A robot arm lowers a tray into a nest on a sliding aluminium plate. This part stops the tray at the rear. Datum: the plate's top, the nest's middle and the tray's rear edge.

- The tray is 295 mm wide. Its rear wall is 19.5 mm high, with three notches 34 mm wide at 0 and ±90, and two 12 mm wide at ±42.
- The tray should have 1 mm of play, and may arrive up to 3 mm too far back.
- Walls on both sides of the nest leave 298 mm between them.
- Behind the tray's edge, 37 mm are free.
- The plate is 6 mm thick and can be reached from below. As it slides, its underside passes 2 mm over a rail.
- The slide stops from 300 mm/s within about 5 mm, so a 0.35 kg tray pushes with some 3 N.
- Three nests in a cell, 36 pieces a year.

A round bar is stop and lead-in in one, with no bevel to mill. I take 20 mm aluminium bar with its centre 11 mm behind the tray's edge, which leaves the 1 mm of play.

A tray that comes down too far back lands on the bar's upper front quarter. Up to 10 x (1 - cos 45°) + 1 = 3.9 mm, it meets a surface steeper than 45° and slides into place. At rest it touches the bar 10 mm above the plate, about half way up its wall.

At 296 mm the bar fits between the side walls and bridges all five notches, so the tray can't hook onto an end. Two countersunk M4 x 16 screws from below, 200 mm apart, hold it and keep it from rolling. Their heads lie flush in the plate, since a cap head would strike the rail 2 mm below. The 3 N is no load for them. The bar is sawn, tapped and anodised.

The model, in build123d:

```python
"""Back stop. The origin is on the plate's top, at the nest's middle and under the bar's axis, 11 behind the tray's rear edge; z is up."""

import math
from build123d import *

PITCH = {2: 0.4, 3: 0.5, 4: 0.7, 5: 0.8, 6: 1.0, 8: 1.25, 10: 1.5, 16: 2.0}
BACK_STOP = (20, 296)
BACK_STOP_SCREWS = 200
CUT = Mode.SUBTRACT
OVER = Rot(180, 0, 0)
SIDES = (-1, 1)


def turned(profile):
    """The solid of a profile of (radius, z) about z."""
    return Solid.revolve(Face(Wire.make_polygon([(r, 0, z) for r, z in profile])), 360, Axis.Z)


def tube(outer, inner, z0, z1):
    return turned([(inner / 2, z0), (outer / 2, z0), (outer / 2, z1), (inner / 2, z1)])


def facing(at, way, x=None):
    """A place at a point, with its z along way."""
    return Plane(at, x or ((0, 1, 0) if abs(way[0]) > 0.9 else (1, 0, 0)), way).location


def repeat(solid, places, mode=Mode.ADD):
    with Locations(*places):
        add(solid, mode=mode)


def tap(places, m, depth, through=False, point=140):
    """Tapped holes; a blind one has its core hole four pitches deeper."""
    core, end = (m - PITCH[m]) / 2, depth + 4 * PITCH[m]
    tip = [(0, -depth)] if through else [(0, -end - core / math.tan(math.radians(point / 2))), (core, -end), (core, -depth)]
    repeat(turned([*tip, (m / 2, -depth), (m / 2, 0), (0, 0)]), places, CUT)


d, length = BACK_STOP
with BuildPart() as stop:
    add(facing((0, 0, d / 2), (1, 0, 0)) * tube(d, 0, -length / 2, length / 2))
    tap([Pos(side * BACK_STOP_SCREWS / 2, 0, 0) * OVER for side in SIDES], 4, 12)

result = stop.part
```
